- Guides a ground stainless rod, 35.97 mm in diameter, where it leaves the tube of an electric strut.
- The rod slides 96 mm at up to 67 mm/s and may turn 36° each way.
- Seat in the aluminium tube: 40 mm bore, 19 mm deep, with a floor that opens into a 36.6 mm bore. A rod wiper closes the outer end.
- An M3 thread passes through the tube's wall 15 mm above the seat's floor. The wall there is 3.5 mm thick.
- The bush must not creep out with the rod, at whatever angle it is pressed in.
- Greased, clean room air, 15 to 30 °C. Make 180 a year.

A bush at the nose sets how straight the rod runs, so I want small play and a material that tolerates thin grease on stainless steel. Phosphor bronze does both, turned from cast tube to save boring out solid bar.

The outside is 40.07 mm, a 0.07 mm press. Pressing closes the bore by about 0.04 mm, so I turn it to 36.08 mm. The rod is left with about 0.07 mm of play.

At 18.5 mm long it stops 0.5 mm short of the wiper. The bore's inner end is broken 0.5 mm.

The press alone might creep, so a groove 4 mm wide and 38 mm in diameter runs round the outside at the height of the M3 thread. A short screw reaches into it. Because the groove goes all the way round, the bush needs no clocking. Nearly 1 mm of bronze is left under it.

The part in CadQuery (millimetres):

```python
"""Nose bush. z points out of the tube, from the centre of the strut's lower joint; the seat's floor is at z = 205."""

import cadquery as cq

BUSH_SEAT = 40
BUSH_Z = 205
BUSH_L = 18.5
BUSH_GROOVE = 38
BUSH_GROOVE_W = 4
NOSE_SCREW_Z = 220
ROD_D = 36

BUSH_OD, BUSH_ID = BUSH_SEAT + 0.07, ROD_D + 0.08  # the bore closes by 0.04 as the bush is pressed in

groove = (
    cq.Workplane("XY", origin=(0, 0, NOSE_SCREW_Z - BUSH_GROOVE_W / 2))
    .circle(BUSH_OD / 2 + 1)
    .circle(BUSH_GROOVE / 2)
    .extrude(BUSH_GROOVE_W)
)

bush = (
    cq.Workplane("XY", origin=(0, 0, BUSH_Z))
    .circle(BUSH_OD / 2)
    .circle(BUSH_ID / 2)
    .extrude(BUSH_L)
    .edges("<Z")
    .chamfer(0.5)
    .edges(">Z")
    .chamfer(0.3)
    .cut(groove)
)

result = bush
```
